A robot's lidar must scan level, but its air-filled rear tyres sink by a few millimetres as they lose pressure. The fitter corrects this at the nose castor, by taking out loose packing between the castor and the deck.

1. One piece removed must tilt the robot by no more than 0.3 degrees. The castor touches the floor 337 mm ahead of the rear axle.
2. Total correction: about 0.5 degrees.
3. The castor's top plate is 92 x 104 mm with corners of 8 mm radius. Four M8 bolts pass through on 72 x 84 mm.
4. The bolts clamp the stack hard, so the packing must not creep.
5. Ten robots a year, each with the full set fitted at the start.

A tilt of 0.3 degrees over 337 mm is 1.76 mm, so each piece has to be thinner than that. I take 1.5 mm sheet, which gives 0.25 degrees, and two pieces give the 0.5 degrees asked for. Thinner sheet would mean more pieces to handle for the same range.

Plastic would creep under the M8 bolts. Aluminium 5052 doesn't at this load, and it needs no coating indoors. Paint would also add to a thickness that matters. The shims are laser-cut and tumbled to take off the burr, since a burr would hold the stack apart.

The outline follows the castor plate, 92 x 104 mm with 8 mm corners. A 52 x 80 mm window leaves a frame with metal round the four 9 mm holes, where the bolts clamp.

The model, in OpenSCAD:

```openscad
// Castor shim.

$fn = 96;

SIDES = [-1, 1];  // right, left
CLEAR_8 = 9;  // clearance hole for M8
CASTOR_PLATE = [92, 104];
CASTOR_PLATE_R = 8;
CASTOR_HOLES = [72, 84];
SHIM_T = 1.5;
SPACER_WINDOW = [52, 80];
SPACER_WINDOW_R = 10;

module rounded_rectangle(size, r) {
    offset(r = r)
        square([size[0] - 2 * r, size[1] - 2 * r], center = true);
}

// The four corners of a hole pattern.
module grid(size, at = [0, 0]) {
    for (i = SIDES, j = SIDES)
        translate([at[0] + i * size[0] / 2, at[1] + j * size[1] / 2])
            children();
}

module castor_pad() {
    difference() {
        rounded_rectangle(CASTOR_PLATE, CASTOR_PLATE_R);
        rounded_rectangle(SPACER_WINDOW, SPACER_WINDOW_R);
        grid(CASTOR_HOLES)
            circle(d = CLEAR_8);
    }
}

module shim() {
    linear_extrude(height = SHIM_T)
        castor_pad();
}

shim();
```
